In each pole of a 1,600 A breaker, six sprung fingers side by side carry the current from a fixed contact to flexible braids. This is one finger.

Datum: its pivot pin, contacts closed; the fixed contact lies to the rear.
- Pin 8 mm; fingers at 8.2 mm pitch, free to move singly through 8.5°.
- Fixed contact's face 10 mm behind the datum. A silver tip, 3 thick, 8 wide and 10 mm high, meets it 27 mm above.
- Spring 6.4 mm outside, 21 mm above. It bears 25 mm in front of the datum, is 19 mm long when closed, and pushes with 94 N.
- Two braids, 7 mm across, are welded on from below, one behind the other, 45 mm under the datum.
- A stop for the tail stands 13.4 mm in front.
- 267 A continuously, at 3.5 A/mm² at most.
- 54,000 a year.

The finger is conductor and lever at once, so it is solid ETP copper. At 54,000 a year it is fine-blanked in one stroke, and the tip is brazed on. It is 8 mm thick, which leaves 0.2 mm to its neighbour.

The body is 14 mm wide, just enough for two braids on its tail. An 8.1 mm bore would leave only 5.9 × 8 = 47 mm² of that, or 5.7 A/mm². So I add an 18 mm boss round the pin: 79 mm² remain, and 267 A gives 3.4 A/mm².

The spring sits in a notch 1 mm deep in the front edge, which keeps it from wandering. With levers of 21 and 27 mm, its 94 N becomes 73 N at the tip. The head ends 36 mm above the pin, 4 mm over the tip, so the brazed joint is backed throughout.

The model, in OpenSCAD:

```openscad
// Contact finger.

$fn = 96;

UPPER_Z = 240;
UPPER_FRONT = 222;
TIP_T = 3;
FINGER_T = 8;
FINGER_PIVOT = [209, 213];
FINGER_SEAT = [184, 234];
FINGER_TAIL = [209, 168];
FINGER_BORE = 8.1;
FINGER_BOSS = 18;
FINGER_BACK = UPPER_FRONT - 2 * TIP_T;
FINGER_FRONT = 2 * FINGER_TAIL[0] - FINGER_BACK;

function unit(v) = v / norm(v);

// The arc of radius r that rounds corner p between its neighbours a and b.
function rounded(a, p, b, r) =
    let (
        u = unit(a - p),
        v = unit(b - p),
        half = acos(u * v) / 2,
        middle = unit(u + v),
        centre = p + middle * r / sin(half),
        facing = atan2(-middle[1], -middle[0]),
        sweep = sign(u[1] * v[0] - u[0] * v[1]) * (180 - 2 * half),
        steps = ceil($fn * abs(sweep) / 360)
    )
    [for (i = [0 : steps])
        let (angle = facing + sweep * (i / steps - 0.5))
        centre + r * [cos(angle), sin(angle)]];

// A polygon; a corner's third number is its radius.
module outline(corners) {
    n = len(corners);
    points = [for (c = corners) [c[0], c[1]]];
    polygon([for (i = [0 : n - 1])
        each rounded(points[(i + n - 1) % n], points[i], points[(i + 1) % n], corners[i][2])]);
}

// Tail, boss and spring seat, under the corners of that head.
module sprung_finger(head) {
    z = FINGER_TAIL[1];
    seat = FINGER_SEAT[1] - 0.5;
    tail = [[FINGER_FRONT, z, 1.6], [FINGER_BACK, z, 1.6]];
    notch = [
        [FINGER_FRONT, seat + 5, 2],
        [FINGER_FRONT + 1, seat + 3.8, 1],
        [FINGER_FRONT + 1, seat - 3.8, 1],
        [FINGER_FRONT, seat - 5, 2]
    ];

    // about its pin, as closed
    rotate([90, 0, 90])
        linear_extrude(height = FINGER_T, center = true)
            difference() {
                union() {
                    translate(-FINGER_PIVOT)
                        outline(concat(tail, head, notch));
                    circle(d = FINGER_BOSS);
                }
                circle(d = FINGER_BORE);
            }
}

sprung_finger([[FINGER_BACK, UPPER_Z + 9, 3], [FINGER_FRONT, UPPER_Z + 9, 6]]);
```
